- What the doctor turns, in wet gloves, to focus an endoscope: 120° between firm stops.
- Datum: arm's flange (Ø20.5, with a reading mark); plus is toward the eye.
- Cam sleeve to be driven: Ø17.9, from 1.5 to 22.1, with a conical dimple at 20.2, 90° round from the mark, anticlockwise as seen from the eye. A cone-point set screw M1.6 × 3 sits in it, tip at radius 8.15.
- Housing behind the sleeve: Ø12.94 to 29.0.
- Stop key in the housing, in line with the dimple at mid-focus: 2 wide, 22.3 to 28.3 with round ends, top at radius 7.3. Nothing else keeps the key from lifting out.
- Collar: front face at 29.2, Ø19.
- Torque: up to 0.1 N·m to turn, 1 N·m against the stops.
- A scale must be read at the mark.
- Washing and steam at 134 °C. 400 a year.

Grip, stops and scale are all cut into one aluminium piece, anodised against wear. It is light, and outside the seals a little wear does no harm.

The body is Ø21 and 28.8 mm long, with 0.2 mm free at each end. A Ø22.5 band, 14 mm wide, has 24 flutes 0.45 mm deep. They are set half a pitch round, so the screw's hole is centred on a land, and the screw ends 0.1 mm below the land's crest.

At the rear a lip, 4.5 mm long and bored Ø13.2, has a notch whose ends meet the key. There 1 N·m gives 145 N on about 2.2 mm², or 66 MPa, against a yield of about 275 MPa. The notch's roof at radius 7.6 keeps the key in its keyway. Round reliefs at its ends clear the key's corners, so the faces bear flat.

Seven ticks, 18° apart and 0.1 mm deep, stand at the front edge beside the mark.

The part in CadQuery (millimetres):

```python
"""Focus ring. Z runs toward the eye from its front face, 0.2 mm behind the arm's flange; at mid-focus X points to the mark."""

from math import cos, radians, sin
import cadquery as cq

GAP = 0.1
BREAK = 0.2
RING_D = 21
RING_L = 28.8
BAND_D, BAND_AT, BAND_L, BAND_CHAMFER = 22.5, 8, 14, 0.4
FLUTES, FLUTE_R, FLUTE_DEEP = 24, 1.25, 0.45
TICKS, TICK_STEP, TICK_L = 7, 18, 3         # even about zero
TICK_R, TICK_DEEP = 0.5, 0.1                # as wide as the smallest cutter leaves them
SCREW_M = 1.6
SCREW_AT = 20
RING_BORE, RING_LIP, RING_LIP_L = 18, 13.2, 4.5
NOTCH_R, NOTCH_CORNER = 7.6, 0.8            # in the lip; its roof keeps the stop key in its keyway
TURN = 120
KEY_W = 2
KEY_FLOOR = 5.3
NOTCH_SIDE, NOTCH_END = KEY_W / 2 - NOTCH_CORNER, KEY_FLOOR + KEY_W + GAP       # the notch's ends lie flat on the key


def broken(d, z0, z1, first=BREAK, last=BREAK):
    """Rows of a round from z0 to z1 with chamfered ends; negative chamfers open a bore's mouths."""
    rows = [(d - 2 * first, z0), (d, z0 + abs(first)), (d, z1 - abs(last)), (d - 2 * last, z1)]
    return list(dict.fromkeys(rows))


def plain(d, z0, z1):
    return [(d, z0), (d, z1)]


RING_OUT = [*broken(RING_D, 0, BAND_AT, last=0), *broken(BAND_D, BAND_AT, BAND_AT + BAND_L, BAND_CHAMFER, BAND_CHAMFER),
            *broken(RING_D, BAND_AT + BAND_L, RING_L, 0)]
RING_IN = [*broken(RING_BORE, 0, RING_L - RING_LIP_L, -BREAK, 0), *plain(RING_LIP, RING_L - RING_LIP_L, RING_L)]
FLUTE_AT = BAND_D / 2 - FLUTE_DEEP + FLUTE_R
TICK_AT = RING_D / 2 - TICK_DEEP + TICK_R


ring = (
    cq.Workplane("XZ")
    .polyline([(d / 2, z) for d, z in [*RING_OUT, *RING_IN[::-1]]])
    .close()
    .revolve(360, (0, 0, 0), (0, 1, 0))
)

flutes = cq.Workplane("XY").polarArray(FLUTE_AT, 180 / FLUTES, 360, FLUTES).circle(FLUTE_R).extrude(RING_L)
ring = ring.cut(flutes)

ticks = (
    cq.Workplane("XY")
    .polarArray(TICK_AT, -(TICKS - 1) * TICK_STEP / 2, (TICKS - 1) * TICK_STEP, TICKS)
    .circle(TICK_R)
    .extrude(TICK_L)
)
ring = ring.cut(ticks)

screw = cq.Workplane("XZ", origin=(0, BAND_D / 2, SCREW_AT)).circle(SCREW_M / 2).extrude(RING_BORE / 2)
ring = ring.cut(screw)

# notch; its ends meet the stop key, and are relieved for its corner
x, y = NOTCH_R * sin(radians(TURN / 2)), NOTCH_R * cos(radians(TURN / 2))
top = cq.Workplane("XY", origin=(0, 0, RING_L))
notch = top.moveTo(0, 0).lineTo(x, y).threePointArc((0, NOTCH_R), (-x, y)).close().extrude(-RING_LIP_L)
for side in (-1, 1):
    relief = (
        top.center(side * NOTCH_SIDE, NOTCH_END / 2)
        .slot2D(NOTCH_END + 2 * NOTCH_CORNER, 2 * NOTCH_CORNER, 90)
        .extrude(-RING_LIP_L)
        .rotate((0, 0, 0), (0, 0, 1), -side * TURN / 2)
    )
    notch = notch.union(relief)
ring = ring.cut(notch)

result = ring
```
